An air cylinder swings a bar of needles to and fro. This lever joins the cylinder to the bar's shaft. Distances are outward from the machine's side plate.

- The shaft is 10 mm in diameter and ends at 13.5 mm.
- The cylinder's rod end has an 8 mm bore and a ball 12 mm wide, centred at 20.6 mm.
- A stroke of 25 mm must turn the shaft by 30°, with the lever square to the cylinder at mid-swing.
- The force is up to 173 N and reverses, for up to 9,000 swings out and back an hour. No play may develop on the shaft, and the angle must return after a repair.
- The lever must come off with hand tools, because a bearing lies behind it.
- It keeps at least 2 mm from the plate.
- 120 a year.

The stroke sets the radius: 12.5 / sin 15° = 48.3 mm. I take 48 mm, which gives 30.2°.

The lever is milled from 6061 aluminium, 20 mm wide and 10 mm thick. It sits from 3 to 13 mm off the plate, which leaves 1.6 mm to the ball for a washer. An M8 thread at its end takes the screw through the rod end.

The torque is 173 N x 48 mm = 8.3 N m, and it reverses. A 4 mm cross hole for a spring pin carries it and fixes the angle. The pin sees about 830 N at each side of the shaft. A pin alone would work loose in time, so the hub is also slit behind the shaft, and an M4 screw 14 mm from the axis draws it tight.

Where bore and pin hole cross, the weakest section, bending gives about 24 MPa. Taking out the rod end's M8 screw, driving out the pin and loosening the M4 screw frees the lever.

CAD program (FreeCAD, mm):

```python
"""Crank. Its origin is on the shaft's axis, in the face toward the side plate, 3 mm off the plate. x runs to the rod end's screw, z outward."""

import FreeCAD as App
import Part
from FreeCAD import Vector

BEARINGS = {"6204": (20, 47, 14, 28.6), "6800": (10, 19, 5, 12.9)}  # bore, outside, width, over the inner ring
SWING_JOURNAL = BEARINGS["6800"][0]
ARM_HEEL, ARM_SLIT, ARM_PINCH = 22, 3, 14  # a screw behind the shaft draws the slit hub tight
PIN_D = 4
CRANK_R = 48
CRANK_T = 10
CRANK_WIDTH = 20
FRONT = Vector(0, -1, 0)
DOWN = Vector(0, 0, -1)
CLEARANCE = {3: 3.4, 4: 4.5, 5: 5.5, 6: 6.6, 8: 9, 12: 13.5}


def bore(at, along, d, depth):
    return Part.makeCylinder(d / 2, depth, Vector(*at), along)


def tapped_through(at, along, size, wall):
    return bore(at, along, size, wall + 1)


def clear(at, along, size, wall):
    """A clearance hole for that screw."""
    return bore(at, along, CLEARANCE[size], wall + 1)


CRANK_BORE = SWING_JOURNAL + 0.03
CRANK_PIN_HOLES = [tapped_through((CRANK_R, 0, CRANK_T), DOWN, 8, CRANK_T)]
CRANK_HOLES = [
    bore((0, CRANK_WIDTH / 2, CRANK_T / 2), FRONT, PIN_D, CRANK_WIDTH + 1),
    clear((-ARM_PINCH, CRANK_WIDTH / 2, CRANK_T / 2), FRONT, 4, (CRANK_WIDTH - ARM_SLIT) / 2),
    tapped_through((-ARM_PINCH, -ARM_SLIT / 2, CRANK_T / 2), FRONT, 4, CRANK_WIDTH / 2),
]


def crank_outline():
    half = CRANK_WIDTH / 2
    top = Vector(CRANK_R, half, 0)
    bottom = Vector(CRANK_R, -half, 0)
    sides = Part.makePolygon([top, Vector(-ARM_HEEL, half, 0), Vector(-ARM_HEEL, -half, 0), bottom])
    end = Part.Arc(bottom, Vector(CRANK_R + half, 0, 0), top).toShape()
    return Part.Face(Part.Wire(sides.Edges + [end]))


crank = crank_outline().extrude(Vector(0, 0, CRANK_T))
heel_edges = [
    e for e in crank.Edges
    if abs(e.CenterOfMass.x + ARM_HEEL) < 0.001 and abs(e.CenterOfMass.z - CRANK_T / 2) < 0.001
]
crank = crank.makeFillet(4, heel_edges)
crank = crank.cut(Part.makeCylinder(CRANK_BORE / 2, CRANK_T))
crank = crank.cut(Part.makeBox(ARM_HEEL, ARM_SLIT, CRANK_T, Vector(-ARM_HEEL, -ARM_SLIT / 2, 0)))
for hole in CRANK_PIN_HOLES + CRANK_HOLES:
    crank = crank.cut(hole)

result = crank
Part.show(result)
```
